The nose of our quadcopter's bottom plate hits things first. It needs a guard that can be pushed on and pulled off by hand.

Datum: frame centre, nose at -y, z = 0 at the plate's underside. The plate is 2.5 mm thick, with a 0.5 mm chamfer round its top edge. Each half of the nose runs through (14.5, -61), (17, -64.5), (16.8, -70.6), (11.3, -74.4) and (6.5, -70), then straight across; these corners are rounded 3, 2, 2, 1.2 and 8 mm in turn.

Two M3 cap screws come up through it at (±13, -69.3). Their heads, 5.5 mm across and 3 mm high, hang below the plate and must not scrape; they should stay reachable with a hex key. Flat ground is at z = -3.5. We build 800 frames a year.

Pushed on by hand and hit often: that asks for a soft piece that holds by stretch, so it is moulded in TPU.

The sole is 3.2 mm thick. It covers the 3 mm screw heads and stays 0.3 mm off flat ground. Each head sits in a 5.1 mm bore, 0.4 mm under its size, which is the main grip. A 0.5 mm lead-in helps the bores over the heads, and they run right through, so the key still reaches the screws.

A rim 1.8 mm high goes round the plate's edge, 0.1 mm tight. It stops just below the chamfer, where the edge is still upright. At the back it reaches y = -63, behind the plate's widest point, so it hooks on and can't slide forward. There is about 2.6 mm of soft material ahead of the plate's foremost points and about 2 mm at the sides. Lower edges are rounded 0.8 mm, and the outer walls have 1 degree of draft.

The model, in build123d:

```python
"""Chin bumper. Its rim is stretched round the nose of the lower plate, whose underside is z = 0."""

from build123d import *

CORNER_R = 1.2
DRAFT = 1  # degrees; seats that grip have none
SQUEEZE = 0.1  # by which a soft face is drawn into what it grips
LEAD_IN = 0.5
NOSE_POST_X, NOSE_POST_Y = 13, -69.3
WING = [(25.5, 25.6, 2), (25.5, 14.3, 2), (18, 6.2, 7)]
WAISTED = WING + [(x, -y, r) for x, y, r in reversed(WING)]
LOWER_HALF = [
    (0, 25.8, 32), (17, 30.6, 3),  # rear edge
    *WAISTED, (17.2, -31, 2), (17.2, -37.3), (14.5, -39.6), (14.5, -61, 3), (17, -64.5, 2), (16.8, -70.6, 2), (11.3, -74.4), (6.5, -70, 8),
]
POST_D = 5
CAP_D = 5.5
BUMPER_HALF = [(9, -65.5, 4), (14, -61.8), (17.2, -61.8), (19.2, -65, 2), (19.2, -72, 2), (11, -77.2, 2), (5.8, -72.7, 7)]  # the +x half, from the rear edge round to the nose
BUMPER_SOLE, BUMPER_RIM_H, BUMPER_RIM_END, BUMPER_EDGE_R = 3.2, 1.8, -63, 0.8
BUMPER_BORE = CAP_D - 4 * SQUEEZE  # stretched over the knurled heads of the nose screws, which bear on the plate


def pair(x, y):
    return [(-x, y), (x, y)]


def flipped(corners):
    return [(-x, *rest) for x, *rest in reversed(corners)]


def whole(half):
    """The corners of an outline that is the same on both sides of x = 0."""
    return half + flipped([corner for corner in half if corner[0]])


def profile(corners, radius=CORNER_R):
    """A flat shape with rounded corners; a corner's third number is a radius of its own."""
    points = [corner[:2] for corner in corners]
    if sum(a[0] * b[1] - b[0] * a[1] for a, b in zip(points, points[1:] + points[:1])) < 0:
        points.reverse()
    radii = {corner[:2]: (*corner, radius)[2] for corner in corners}
    with BuildSketch() as shape:
        Polygon(*points, align=None)
        for r in sorted(set(radii.values()) - {0}):
            vertices = shape.vertices()
            fillet([vertices.sort_by_distance(point)[0] for point in points if radii[point] == r], r)
    return shape.sketch


NOSE_POSTS = pair(NOSE_POST_X, NOSE_POST_Y)

with BuildPart() as bumper:
    with BuildSketch() as outline:
        add(profile(whole(BUMPER_HALF)))
    extrude(amount=BUMPER_RIM_H, taper=DRAFT)
    extrude(outline.sketch, -BUMPER_SOLE, taper=DRAFT)
    fillet(bumper.faces().filter_by(Plane.XY).edges(), BUMPER_EDGE_R)
    with BuildSketch():
        add(profile(whole(LOWER_HALF)))
        offset(amount=-SQUEEZE)
    extrude(amount=BUMPER_RIM_H, mode=Mode.SUBTRACT)
    with Locations((0, BUMPER_RIM_END)):
        Box(4 * NOSE_POST_X, POST_D, BUMPER_RIM_H, align=(Align.CENTER, Align.MIN, Align.MIN), mode=Mode.SUBTRACT)
    with Locations(NOSE_POSTS):
        CounterSinkHole(BUMPER_BORE / 2, BUMPER_BORE / 2 + LEAD_IN, BUMPER_SOLE, 90)

result = bumper.part
```
